Users of a desktop laser marker change its smoke filter from underneath. This part shuts the filter's opening and holds the filter up.

- Datum: middle of the opening, on the floor's underside; z up. The bench is at z -7.
- Opening: 100.6 mm along x, 66 mm along y, in a 3 mm floor.
- Threads in the floor: M3 at x ±57.5, y 0.
- Filter: a carbon block of 100 × 65 mm whose underside must stand at z 10.5, with a soft mat squeezed above it. Air must flow away freely below the carbon.
- A pull strap hangs 10 mm below the carbon.
- Supports available: round standoffs, 4.2 mm across and 12 mm long.
- The space above the opening is on the blower's suction side.
- Needed: 1,000 a year.

What is needed is a flat lid that also sets the carbon's height. A laser-cut blank of 1.5 mm DC01 steel does this without bends or tooling, and powder coating protects it.

At 126 × 74 mm it overlaps the opening by 12.7 mm at each end, where the two screws sit, and by 4 mm along the sides. There is no seal. The blower sucks here, so a leak draws room air in and lets no smoke out.

Four 4.2 mm holes at x ±38, y ±22 take pressed-in standoffs. These are flush with the outside and stand 12 - 1.5 = 10.5 mm above the sheet, which puts the carbon at its height. Air flows between them, and the strap's 10 mm loop fits below the carbon.

With M3 button heads 1.65 mm high, 7 - 1.5 - 1.65 = 3.85 mm stays free above the bench.

CAD program (CadQuery, mm):

```python
"""Filter hatch. Here z = 0 is its outside, 1.5 mm below the brief's datum; x and y are the same."""

import cadquery as cq

SIDES = (1, -1)
CLEAR = {1.6: 1.8, 2: 2.4, 2.5: 2.9, 3: 3.4, 4: 4.5, 5: 5.5}  # ISO 273 medium
HATCH_L = 126
HATCH_W = 74
HATCH_T = 1.5
HATCH_SCREWS = [(s * 57.5, 0) for s in SIDES]
HATCH_POSTS = [(a * 38, b * 22) for a in SIDES for b in SIDES]
STANDOFF_D = 4.2


hatch = (
    cq.Workplane("XY")
    .rect(HATCH_L, HATCH_W)
    .extrude(HATCH_T)
    .edges("|Z")
    .fillet(5)
)
hatch = hatch.cut(
    cq.Workplane("XY").pushPoints(HATCH_SCREWS).circle(CLEAR[3] / 2).extrude(HATCH_T)
)
hatch = hatch.cut(
    cq.Workplane("XY").pushPoints(HATCH_POSTS).circle(STANDOFF_D / 2).extrude(HATCH_T)
)

result = hatch
```
